Our lift mast needs its fixed outer upright for the far side, 150 a year. Heights count from its foot, depths from the mast's front face.

The next stage's side face is parallel, 60 mm inboard of your outer face. Its rollers (134.6 mm diameter, 33 mm wide) must be guided fore and aft, and a bronze pad 39.8 mm from that side face needs a sliding surface. The top roller's centre reaches 2,785 mm; the door limits you to 3,165 mm. Rollers press with 34 kN and bend the upright with 15 kN m.

Threads in the outer face (depth/height):
- M12 mast pin: 90/788
- M6 beacon: 88 and 144/2,428
- M6 turn lamp: 71 and 95/1,763
- M6 stop button: 74 and 108/1,418, 91/1,302
- M6 grease nipple: 101/2,808

At the rear, 22 mm in from the outer face, a cylinder clamp needs M8 at 2,324 and 2,358 mm.

Rollers that push both ways need two flanges, and the side pad needs a web between them. A hot-rolled mast channel gives all three surfaces without machining, so the rail is sawn from S355 profile.

The section is 175 mm wide and 55 mm deep, 20 mm thick throughout. That leaves 135 mm between the flanges, 0.4 mm more than the roller. The web's inner face is 0.2 mm from the pad. For 15 kN m the section modulus of 199 cm³ gives about 75 MPa.

At 2,845 mm long it ends 60 mm above the highest roller centre and well under the door limit. The 20 mm walls take all the threads directly. The pin's M12 hole lies close to the web's middle, where bending stress is low. All holes are drilled and tapped in a jig; only the two M8 holes are in the rear flange. Drilled through, these two would break almost 5 mm into the rollers' track, right beside the place where the lower roller presses at full lift. So they are blind: drilled 16 mm deep and tapped 14 mm with a bottoming tap, enough for the clamp's screws, which reach 13 mm in. Beyond the drill's point 2 mm of steel remain behind the track.

The part in FreeCAD (millimetres):

```python
"""Far outer rail. Z = 0 is its foot and Y = 0 its outer face; X runs from the section's middle to the rear, so the mast's front face is at X = -87.5."""

import math
import FreeCAD as App
import Part
from FreeCAD import Vector

SIDES = (-1, 1)  # near, far
FAR = Vector(0, 1, 0)
RAIL_H, RAIL_WALL = 55, 20
REACH_BASE_Z = 50
REACH_BASE_T = 20
MAST_Z = REACH_BASE_Z + REACH_BASE_T
TRUNNION_AT = (683, 873)
MAST_FRONT, MAST_HALF, RAIL_W, FOOT_T, RAIL_TOP = 773, 395, 175, 15, 2930
RAIL_X = MAST_FRONT - RAIL_W / 2
RAIL_Z = MAST_Z + FOOT_T
RAIL_NIPPLE_AT = (672, 2893)
CLAMP_Z = 2426
BEACON_AT, TURN_LAMP_AT, MAST_STOP_AT = (657, 2493), (690, 1878), (682, 1445)
MAST_STOP_SCREWS = [(-17, 58), (17, 58), (0, -58)]


def tan(a):
    return math.tan(math.radians(a))


def moved(points, by):
    return [(p[0] + by[0], p[1] + by[1]) for p in points]


def drilled(d, depth, point, way):
    """A blind hole from a point along a way, ending in the drill's point."""
    return [
        Part.makeCylinder(d / 2, depth, point, way),
        Part.makeCone(d / 2, 0, d / 2 / tan(59), point + way * depth, way),
    ]


def pierce(d, way, *points, depth=40):
    """Holes through sheet, along a way, about each point."""
    return [Part.makeCylinder(d / 2, depth, p - way * (depth / 2), way) for p in points]


def channel(width, length):
    """Hot-rolled mast profile, with flanges as thick as its web"""
    outer = Part.makeBox(width, RAIL_H, length, Vector(-width / 2, 0, 0))
    inner = Part.makeBox(width - 2 * RAIL_WALL, RAIL_H, length + 2, Vector(RAIL_WALL - width / 2, RAIL_WALL, -1))
    return outer.cut(inner)


CLAMP_SCREW_Y = 373
BEACON_FOOT, TURN_LAMP_FOOT = [(-28, 20), (28, 20)], [(-12, -30), (12, -30)]


def make_far_outer_rail():
    """A rail with its web on Y = 0. The far rail stands turned by half a turn."""
    def web(d, *points):
        return pierce(d, FAR, *(Vector(RAIL_X - x, RAIL_WALL / 2, z - RAIL_Z) for x, z in points))

    holes = web(12, TRUNNION_AT)
    holes += web(6, *moved(BEACON_FOOT, BEACON_AT), *moved(TURN_LAMP_FOOT, TURN_LAMP_AT), *moved(MAST_STOP_SCREWS, MAST_STOP_AT), RAIL_NIPPLE_AT)
    inward = Vector(-1, 0, 0)
    for s in SIDES:  # blind M8, cut with a bottoming tap: the rollers run on the flange's other face
        point = Vector(RAIL_W / 2, MAST_HALF - CLAMP_SCREW_Y, CLAMP_Z - RAIL_Z + 17 * s)
        holes += drilled(6.8, 16, point, inward)
        holes.append(Part.makeCylinder(8 / 2, 14, point, inward))

    rail = channel(RAIL_W, RAIL_TOP - RAIL_Z)
    for hole in holes:
        rail = rail.cut(hole)
    return rail.removeSplitter()


result = make_far_outer_rail()
Part.show(result)
```
